Two transverse leg frames, one behind the other, carry a camera drone on its skids and soften its landings. Design the frame; both are alike, so 400 are needed a year.

Datum: floor z = 0, aircraft's centre line y = 0.

- Top: it lies against a flat plate at z = 153.5, which ends at y = ±24 over one frame and ±31 over the other, held by M3 screws at y = ±18.67. A clamp block presses from below as far as y = ±33.5.
- Bottom: skid tubes, 8 mm outside and 7 mm inside, with their axes at y = ±121.5, z = 4.
- Landing: each frame takes up 1.6 J from a level drop on a smooth floor and springs back undamaged. The aircraft may sink 34 mm before its camera touches.
- A camera mount hangs between the legs and reaches out to y = −80 at z = 92.
- Outdoors, wet grass.
- Low mass.

Treat the frame as a spring. A single strip from skid to skid has no joint at the knee, where bending is high. 7075 stores much energy for its mass because it yields only at 503 MPa.

The strip is 11 × 2.5 mm. While the aircraft sinks the full 34 mm, each foot slides outward on the smooth floor by about 50 mm. Its lever from the plate's edge grows from 97 to 147 mm, so the force rises less and less, and 1.6 J brings it to about 36 N at each foot. At the plate's edge that gives 36 × 147 / (11 × 2.5²/6) = 462 MPa, only 8% below the yield. At the screw holes only 7.6 mm of width is left, and the clamp's grip decides how much of the bending reaches them. They may yield, so a drop test must settle it. Stiffness goes with thickness cubed, so a 2 mm strip would take up only half the energy in the same travel and let the camera touch.

The legs splay by 21°, which leaves room for the mount. The knees are rolled to a 25 mm radius, ten times the thickness, so the hard alloy does not crack.

Each foot runs 3.1 mm past the skid's axis and has two 2 mm holes, 5.6 mm apart, for pins. The strip is laser-cut flat and anodised.

The part in FreeCAD (millimetres):

```python
"""Leg bow. Two splayed legs in one strip; z = 0 is the floor."""

from math import cos, radians, sin, tan
import FreeCAD as App
import Part
from FreeCAD import Vector

POD_CIRCLE = 293  # radius on which the three pods stand
ARM_Z = 165
ARM_SWEEP = 52  # front arms, from the nose
FRONT_REACH = 286.5  # from the folding axis to the pod
FOLD = 120
POD_X, POD_Y = -POD_CIRCLE / 2, POD_CIRCLE * sin(radians(60))
PIVOT_X, PIVOT_Y = POD_X + FRONT_REACH * cos(radians(ARM_SWEEP)), POD_Y - FRONT_REACH * sin(radians(ARM_SWEEP))
M3_CLEAR = 3.4
PLATE_T, POST_D, POST_L = 1.5, 5, 20
PLATE_Z = ARM_Z - POST_L / 2 - PLATE_T  # underside of the lower plate
BOW_XS = (-13, 47)
SOCKET_D = 18.2
STOP_ASIDE = (SOCKET_D + POST_D) / 2
FOLDED = radians(180 - ARM_SWEEP - FOLD)
POST_Y = PIVOT_Y - (STOP_ASIDE - (BOW_XS[1] - PIVOT_X) * sin(FOLDED)) / cos(FOLDED)  # the rear posts stop the folded arms
LEG_W, LEG_T, LEG_SPLAY, KNEE_R, LEG_TONGUE = 11, 2.5, 21, 25, 3.1
TRACK = 243
SKID_D = 8
SKID_PIN_D = 2
SKID_PINS = 5.6


def leg_line():
    """The middle of a bow's strip: its foot, and the corner that the knee rounds off, as y and z."""
    top, splay = PLATE_Z - LEG_T / 2, radians(LEG_SPLAY)
    foot = (TRACK / 2 + LEG_TONGUE * sin(splay), SKID_D / 2 - LEG_TONGUE * cos(splay))
    return foot, (foot[0] - (top - foot[1]) * tan(splay), top)


(foot, knee), splay = leg_line(), radians(LEG_SPLAY)


def leg_side(s, aside):
    """Points along one face of a leg, from the foot to the end of the knee; aside is outward from the strip's middle."""
    y = knee[0] - KNEE_R * tan((radians(90) - splay) / 2)
    z = knee[1] - KNEE_R
    r = KNEE_R + aside
    points = [(foot[0] + aside * cos(splay), foot[1] + aside * sin(splay))]
    for angle in (splay, (splay + radians(90)) / 2, radians(90)):
        points.append((y + r * cos(angle), z + r * sin(angle)))
    return [Vector(-LEG_W / 2, s * py, pz) for py, pz in points]


edges = []
for s, aside in ((-1, LEG_T / 2), (1, -LEG_T / 2)):
    a, b = leg_side(s, aside), leg_side(-s, aside)
    edges += [
        Part.LineSegment(a[0], a[1]).toShape(),
        Part.Arc(a[1], a[2], a[3]).toShape(),
        Part.LineSegment(a[3], b[3]).toShape(),
        Part.Arc(b[3], b[2], b[1]).toShape(),
        Part.LineSegment(b[1], b[0]).toShape(),
        Part.LineSegment(b[0], leg_side(-s, -aside)[0]).toShape(),
    ]
piece = Part.Face(Part.Wire(edges)).extrude(Vector(LEG_W, 0, 0))

holes = []
for s in (-1, 1):
    holes.append(Part.makeCylinder(M3_CLEAR / 2, LEG_T + 1, Vector(0, s * POST_Y, PLATE_Z), Vector(0, 0, -1)))
    across = Vector(0, cos(splay), s * sin(splay))
    for x in (-SKID_PINS / 2, SKID_PINS / 2):
        base = Vector(x, s * TRACK / 2, SKID_D / 2) - across * (SKID_D / 2)
        holes.append(Part.makeCylinder(SKID_PIN_D / 2, SKID_D, base, across))

result = piece.cut(holes)
Part.show(result)
```
